- Covers the place where the power cable enters a motor, and holds the cable's grommet.
- Datum: the housing's rear end and its flat top, 41 mm wide; x runs forward.
- The leads' opening is 18 mm wide, from x 0 to 7. Behind x 0 a 15 mm shield continues the top, but its cast edge falls away backward at 1.3°.
- M3 threads, 5.3 mm deep, at x 3.1 and 12.9 and 15.2 mm to either side. Screws are 10 mm long.
- A 2 mm gasket lies below, with a 5.6 mm hole round each screw, and wants a quarter of squeeze.
- Cable: 7 mm, leaves forward, axis 6.5 mm above the top. Its grommet has a neck 2 mm long and 10.5 mm high, 16 mm wide at the foot and 12 at the top, and behind it a block 18 x 12 x 4 mm. Both want about 0.5 mm of squeeze.
- The hood must come off with the cable connected.
- Height available: 24 mm. Up to 110 °C, oil mist.
- 3,000 a year.

Since the cable stays connected, the hood can't have a closed hole for it. The front wall has a notch that is open below: 15 mm wide at the foot, 11 at the top, 10 high. Its sloping flanks wedge the grommet down on the gasket as the screws draw the hood home, and the hood lifts straight off again.

The notch also lets the mould do without a slide. A tongue on the core forms it, and the 11° flanks shut cleanly. Glass-filled PA6 in a flame-retardant grade bears the heat next to live leads.

The hood is 25 x 40 mm and 13.5 high, with 2 mm walls, which thin to 1.6 mm beside the screws' recesses. Its ceiling, 11.5 mm above the rim, presses the grommet's 12 mm block.

Four feet, 1.5 mm high, stand on the metal and set the gasket's squeeze: 25% on the housing. Under the hood's back edge the shield lies 0.16 mm lower and the squeeze falls to 17%, short of the quarter. To restore it, the rim must slope down with the shield, from nothing at the housing's rear end to 0.16 mm at the hood's back edge. Each screw seat is 4 mm above the rim, so 4.5 mm of screw enters the thread. The recesses above are open to the flanks.

CAD program (FreeCAD, mm):

```python
"""Hood. x runs forward from its back, 6.5 mm behind the housing's rear end; z runs up from its rim, 1.5 mm above the flat top."""

import math
import FreeCAD as App
import Part
from FreeCAD import Vector

HOOD_L = 25
HOOD_W = 40
HOOD_H = 13.5
HOOD_TOP_W = 23.4
HOOD_SKIRT, HOOD_BACK_H, HOOD_BEVEL, HOOD_WALL = 2.1, 6.1, 9, 2
HOOD_SCREW_X, HOOD_SCREW_Y, HOOD_SEAT, HOOD_RECESS, HOOD_HOLE = (9.6, 19.4), 15.2, 4, 6.2, 3.2
HOOD_GAP = 1.5
HOOD_FOOT_D = 5.2
HOOD_ROOM_W = 21
OUTLET_W, OUTLET_TOP_W, OUTLET_H = 15, 11, 10  # the hood's notch wedges the grommet down on the gasket
UP, DOWN = Vector(0, 0, 1), Vector(0, 0, -1)
YZ = App.Rotation(Vector(1, 1, 1), 120)
XZ = App.Rotation(Vector(1, 0, 0), 90)


def lean(depth, draft):
    return depth * math.tan(math.radians(draft))


def outline(corners, origin=Vector(0, 0, 0), rotation=App.Rotation()):
    """A face through corners (x, y) or (x, y, radius)."""
    points = [Vector(c[0], c[1], 0) for c in corners]
    edges, starts, ends = [], [], []
    for i, p in enumerate(points):
        radius = corners[i][2] if len(corners[i]) > 2 else 0
        if radius:
            a = (points[i - 1] - p).normalize()
            b = (points[(i + 1) % len(points)] - p).normalize()
            half = a.getAngle(b) / 2
            start = p + a * (radius / math.tan(half))
            end = p + b * (radius / math.tan(half))
            middle = p + (a + b).normalize() * (radius / math.sin(half) - radius)
            starts.append(start)
            ends.append(end)
            edges.append([Part.Arc(start, middle, end).toShape()])
        else:
            starts.append(p)
            ends.append(p)
            edges.append([])
    for i in range(len(points)):
        edges[i].append(Part.LineSegment(ends[i], starts[(i + 1) % len(points)]).toShape())
    face = Part.Face(Part.Wire([e for corner in edges for e in corner]))
    face.Placement = App.Placement(origin, rotation)
    return face


def tapered_block(x, y, length, width, radius, z, height, draft):
    """A block centred on (x, y) that narrows upwards by its draft."""
    sections = []
    for level, grow in ((z, 0), (z + height, -lean(height, draft))):
        l, w = length / 2 + grow, width / 2 + grow
        r = radius + grow if radius else 0
        corners = [(x - l, y - w, r), (x + l, y - w, r), (x + l, y + w, r), (x - l, y + w, r)]
        sections.append(outline(corners, Vector(0, 0, level)).OuterWire)
    return Part.makeLoft(sections, True, True)


def slot(x, y1, y2, r, z):
    """A slot along y, with its ends' centres at y1 and y2."""
    low, high = min(y1, y2), max(y1, y2)
    return Part.Wire([
        Part.Arc(Vector(x + r, high, z), Vector(x, high + r, z), Vector(x - r, high, z)).toShape(),
        Part.LineSegment(Vector(x - r, high, z), Vector(x - r, low, z)).toShape(),
        Part.Arc(Vector(x - r, low, z), Vector(x, low - r, z), Vector(x + r, low, z)).toShape(),
        Part.LineSegment(Vector(x + r, low, z), Vector(x + r, high, z)).toShape(),
    ])


HOOD_SCREWS = [(x, side * HOOD_SCREW_Y) for x in HOOD_SCREW_X for side in (-1, 1)]


def hood_body(inset):
    """The hood's outer form, or with a wall's inset the room in it."""
    w, top_w, top, low = HOOD_W / 2 - inset, HOOD_TOP_W / 2 - inset / 2, HOOD_H - inset, -1 if inset else 0
    back, front = inset, HOOD_L - inset
    section = [(-w, low), (w, low), (w - 0.1, HOOD_SKIRT - inset / 3), (top_w, top, 0.6), (-top_w, top, 0.6), (0.1 - w, HOOD_SKIRT - inset / 3)]
    body = outline(section, rotation=YZ).extrude(Vector(HOOD_L, 0, 0))
    side = [(back, low), (front, low), (front - lean(HOOD_H, 1), top + 1), (HOOD_BEVEL + inset / 3 + 1.2, top + 1), (back + lean(HOOD_BACK_H, 1.5), HOOD_BACK_H - inset / 2)]
    return body.common(outline(side, Vector(0, -HOOD_W, 0), XZ).extrude(Vector(0, 2 * HOOD_W, 0)))


def hood_room():
    """What the mould's core leaves: the room between the screws' seats."""
    room = hood_body(HOOD_WALL)
    x = HOOD_SCREW_X[0] - HOOD_RECESS / 2 - 1.5 + HOOD_L / 2
    for side in (-1, 1):
        y = side * (HOOD_ROOM_W + HOOD_W / 2) / 2
        room = room.cut(tapered_block(x, y, HOOD_L, HOOD_W / 2, 0, -1, HOOD_H + 1, -1))
    rib = tapered_block(sum(HOOD_SCREW_X) / 2, 0, 2.4, HOOD_W - 2 * HOOD_WALL, 1, -1, HOOD_SKIRT + 1, 2)
    return room.fuse(rib).removeSplitter()


def trapezium(width, top_width, bottom, top, radius):
    return [(-width / 2, bottom), (width / 2, bottom), (top_width / 2, top, radius), (-top_width / 2, top, radius)]


def hood_notch():
    """Takes the grommet, and is open below, so that the hood lifts off the cable."""
    profile = outline(trapezium(OUTLET_W, OUTLET_TOP_W, 0, OUTLET_H, 2), Vector(HOOD_L - HOOD_WALL - 1, 0, 0), YZ)
    return profile.extrude(Vector(HOOD_WALL + 2, 0, 0))


def hood_recesses():
    recesses = []
    for x, y in HOOD_SCREWS:
        recesses.append(Part.makeCone(HOOD_HOLE / 2, HOOD_HOLE / 2 + 0.08, HOOD_SEAT, Vector(x, y, 0), UP))
        recesses.append(Part.makeCone(HOOD_HOLE / 2, HOOD_HOLE / 2 + 0.04, HOOD_GAP, Vector(x, y, 0), DOWN))
        # open to the hood's flanks
        outer = y + math.copysign(HOOD_RECESS, y)
        recesses.append(Part.makeLoft([
            slot(x, y, outer, HOOD_RECESS / 2, HOOD_SEAT),
            slot(x, y, outer, HOOD_RECESS / 2 + lean(HOOD_H, 1), HOOD_SEAT + HOOD_H),
        ], True, True))
    return recesses[0].multiFuse(recesses[1:])


feet = [Part.makeCone(HOOD_FOOT_D / 2, HOOD_FOOT_D / 2 - 0.04, HOOD_GAP, Vector(x, y, 0), DOWN) for x, y in HOOD_SCREWS]
hood = hood_body(0).multiFuse(feet).removeSplitter()
for tool in (hood_room(), hood_notch(), hood_recesses()):
    hood = hood.cut(tool)

result = hood.removeSplitter()
Part.show(result)
```
